Behind the cell wheel of a drone's seed meter, this cover closes the chamber and carries the shaft's rear bearing; taking it off must free the wheel. Distances run rearwards from the wheel's middle. The wheel ends at 36 mm, in a round chamber of 142.4 mm bore whose rear face is at 70 mm. That face has M4 threads 50 mm either side of the shaft and 61 mm above it. The bearing, 22 mm outside and 7 mm wide on an 8 mm shaft, lies from 66 to 73 mm, and a belt pulley turns beyond 90. The shaft has two flats for the wheel, 6 mm apart, which run on through the bearing. Pellets of 5 mm and their dust must stay with the wheel. The yearly need is 30.

The wheel ends 34 mm inside the housing, so a flat lid would leave a space for pellets to collect in. I make the cover a cup that reaches in to 36.4 mm, 0.4 mm short of the wheel. It is 142 mm across, so the chamber itself centres it, and with it the bearing.

A 3 mm flange rests on the housing's rear face. Two ears take M4 thumb screws, so it comes off without tools once the pulley is off the shaft. The cup is open to the rear and has walls of about 2 mm, which saves weight; a central hub holds the bearing.

It is printed in ASA on the face next to the wheel, with supports under the ledge in the hub, the flange and its ears, which reach up to 16 mm beyond the cup. The bearing's seat is then bored to 22.03 mm, since a printed bore is not true enough, and the bearing is glued in.

The shaft's flats leave two gaps in the bearing's bore, each 1 mm high and 5.3 mm wide, which would let dust out. So I glue a felt ring, 15 mm outside, 10 mm inside and 5 mm thick, into the front of the hub. A ledge at 40 mm backs it, and the wheel squeezes it to 4 mm. It rubs on the wheel's solid hub all round the shaft, which keeps dust from the flats and the bearing, and its light push holds the wheel against the front end of the flats. New, it stands 1.4 mm out of the cover; once wear has brought that below 1 mm, it is replaced.

The part in build123d (millimetres):

```python
"""Back cover. A cup that reaches in to the wheel, which comes out behind it; z points to the front from the wheel's middle, so the cover lies at negative z, and y points up"""

from math import atan2, degrees, hypot
from build123d import *

CLEAR = {2.5: 2.9, 3: 3.4, 4: 4.5, 5: 5.5, 6: 6.6}  # ISO 273 clearance holes
BEARING_BOND = 0.03
BEARINGS = {"6001": (12, 17.1, 28, 8), "608": (8, 12.5, 22, 7), "6805": (25, 28.8, 37, 7)}  # bore, inner ring, outside, width; all are sealed, 2RS
DRUM_R = 74
DRUM_HALF = 70
METER_WALL = 2.8
CHAMBER_R, METER_SEAT_R = DRUM_R - METER_WALL, (BEARINGS["608"][2] + BEARING_BOND) / 2
CHEEK_GAP = 36.4
COVER_SCREWS, BACK_T = [(50, 61), (-50, 61)], 3
FELT_R, FELT_Z, LEDGE_T = 5, 40, 2  # the ledge behind a felt ring 15 x 10 x 5, which the wheel squeezes to 4: it keeps dust from the shaft's flats


def bearing_to(a, b):
    return degrees(atan2(b[1] - a[1], b[0] - a[0]))


def holes(points, d):
    """Round holes in the sketch being built."""
    with Locations(*points):
        Circle(d / 2, mode=Mode.SUBTRACT)


def outline(points, radius=0):
    """A polygon that faces up, with rounded corners."""
    area = sum(a[0] * b[1] - a[1] * b[0] for a, b in zip(points, [*points[1:], points[0]]))
    with BuildSketch() as sketch:
        Polygon(*(points if area > 0 else points[::-1]), align=None)
        if radius:
            fillet(sketch.vertices(), radius)
    return sketch.sketch


def turned(points, axis=Axis.Z):
    """Revolves a profile of (radius, place along the axis)."""
    revolve(Plane.XZ * outline(points if axis == Axis.Z else [p[::-1] for p in points]), axis)


out, r = -DRUM_HALF - BACK_T, CHAMBER_R - 0.2
with BuildPart() as part:
    with BuildSketch(Plane.XY.offset(out)):
        Circle(DRUM_R)
        for x, y in COVER_SCREWS:
            with Locations((0.9 * x, 0.9 * y)):
                SlotCenterToCenter(0.2 * hypot(x, y), 16, rotation=bearing_to((0, 0), (x, y)))
        holes(COVER_SCREWS, CLEAR[4])
        holes([(0, 0)], 2 * r - 4)
    extrude(amount=BACK_T)
    turned([(r - 2, out), (r, out), (r, -CHEEK_GAP - 1), (r - 1, -CHEEK_GAP), (7.5, -CHEEK_GAP),
            (7.5, -FELT_Z), (FELT_R, -FELT_Z), (FELT_R, -FELT_Z - LEDGE_T), (7.5, -FELT_Z - LEDGE_T), (7.5, out + 7.2), (METER_SEAT_R, out + 7.2), (METER_SEAT_R, out),
            (14, out), (14, out + 9), (10, out + 14), (10, -CHEEK_GAP - 2.1), (r - 2, -CHEEK_GAP - 2.1)])

result = part.part
```
